- Rising clamp of a 40 A terminal: it lifts the wire against a fixed copper plate when the screw is turned.
- Heights are from the plate's wire face, positive to the front.
- The plate is 8.2 mm wide and 1.5 mm thick and passes through the clamp.
- An M5 x 0.8 screw stands on the plate's front face, on the clamp's centre. It turns without moving along its axis, and its head starts at +16.5 mm.
- Wires of 1 to 25 mm² and comb pins 4 x 1.5 mm: open 7.2 mm below the plate, then rise 7 mm.
- The pocket is 13.4 mm wide and 8.6 mm long in the wire's direction. Its floor, at -9.2 mm, is the lower stop, and its sides keep the clamp from turning.
- A plastic shutter clips round the outside.
- Tightening torque 2 Nm, about 2,000 N of clamping force.
- 1,200,000 a year.

The clamp has to pull 2,000 N round a plate and a wire, and hold an M5 thread. It is folded from one strip of 2 mm steel, 8 mm wide.

- **Double roof:** one thickness would give only 2.5 turns of thread. The two ends of the strip overlap above the plate, and tapped together they give 4 mm, five turns. The screw also ties the two leaves, so the ring needs no weld.
- **Opening:** 9 mm wide inside, 0.4 mm clear of the plate on each side. The floor lies 7.2 mm below the plate when open. After 7 mm of rise 0.2 mm remains, so it also grips 1 mm².
- **Strength:** each side carries 1,000 N on 16 mm², 63 MPa. The floor is worse, most of all under a thin wire, which presses on its middle: at most 2,000 x 9/4 on 5.3 mm³, about 840 MPa. Soft DC01 would yield, so the cage is case hardened 0.3 mm deep, then zinc plated and at once baked at 200 °C, or hydrogen from the bath could crack the hard case under its lasting load. At 1,000 MPa the case bears 8 x 0.3 x 1.7 x 1,000 = 4,080 of the 4,500 Nmm, and the soft core bears the rest.
- **Outside:** 13 mm wide, leaving 0.2 mm a side to slide in the pocket, whose walls take the screw's torque.

CAD program (FreeCAD, mm):

```python
"""Cage, drawn open. Y runs to the front; the plate's wire face, the brief's zero, is at Y = 21."""

import math

import FreeCAD as App
import Part
from FreeCAD import Vector

SCREW_D = 5
PLATE_D = 21
PLATE_T = 1.5
MOUTH = 7.2
CAGE_T = 2
CAGE_W = 13
CAGE_L = 8
CAGE_R = 1
PLATE_FACE = PLATE_D + PLATE_T
CAGE_SIDE, CAGE_FLOOR, CAGE_ROOF = (CAGE_W - CAGE_T) / 2, PLATE_D - MOUTH - CAGE_T / 2, PLATE_FACE + 0.3 + CAGE_T / 2
CAGE_LAP = CAGE_ROOF + CAGE_T + 0.02
CAGE_PATH = [(CAGE_SIDE - CAGE_T / 2 - CAGE_R, CAGE_ROOF), (-CAGE_SIDE, CAGE_ROOF), (-CAGE_SIDE, CAGE_FLOOR), (CAGE_SIDE, CAGE_FLOOR), (CAGE_SIDE, CAGE_LAP), (-CAGE_SIDE, CAGE_LAP)]


def strip(path, thickness, radius, width):
    """A bent strip along a path that turns left at square corners."""
    points = [Vector(x, y, -width / 2) for x, y in path]
    inner = beside(points, thickness / 2)
    outer = beside(points, -thickness / 2)
    edges = bent(outer, radius + thickness)
    edges.append(Part.LineSegment(outer[-1], inner[-1]).toShape())
    edges += reversed(bent(inner, radius))
    edges.append(Part.LineSegment(inner[0], outer[0]).toShape())
    return Part.Face(Part.Wire(edges)).extrude(Vector(0, 0, width))


def beside(points, distance):
    """The corners of a square-cornered path, moved to its left."""
    normals = [Vector(0, 0, 1).cross((b - a).normalize()) for a, b in zip(points, points[1:])]
    shifts = [normals[0]] + [m + n for m, n in zip(normals, normals[1:])] + [normals[-1]]
    return [p + s * distance for p, s in zip(points, shifts)]


def bent(points, radius):
    """The edges of a square-cornered path with rounded corners."""
    edges = []
    start = points[0]
    for before, corner, after in zip(points, points[1:], points[2:]):
        u = (before - corner).normalize()
        v = (after - corner).normalize()
        first = corner + u * radius
        middle = corner + (u + v) * (radius * (1 - math.sqrt(0.5)))
        last = corner + v * radius
        edges.append(Part.LineSegment(start, first).toShape())
        edges.append(Part.Arc(first, middle, last).toShape())
        start = last
    edges.append(Part.LineSegment(start, points[-1]).toShape())
    return edges


part = strip(CAGE_PATH, CAGE_T, CAGE_R, CAGE_L)
part = part.cut(Part.makeCylinder(SCREW_D / 2, 3 * CAGE_T, Vector(0, PLATE_FACE, 0), Vector(0, 1, 0)))

result = part
Part.show(result)
```
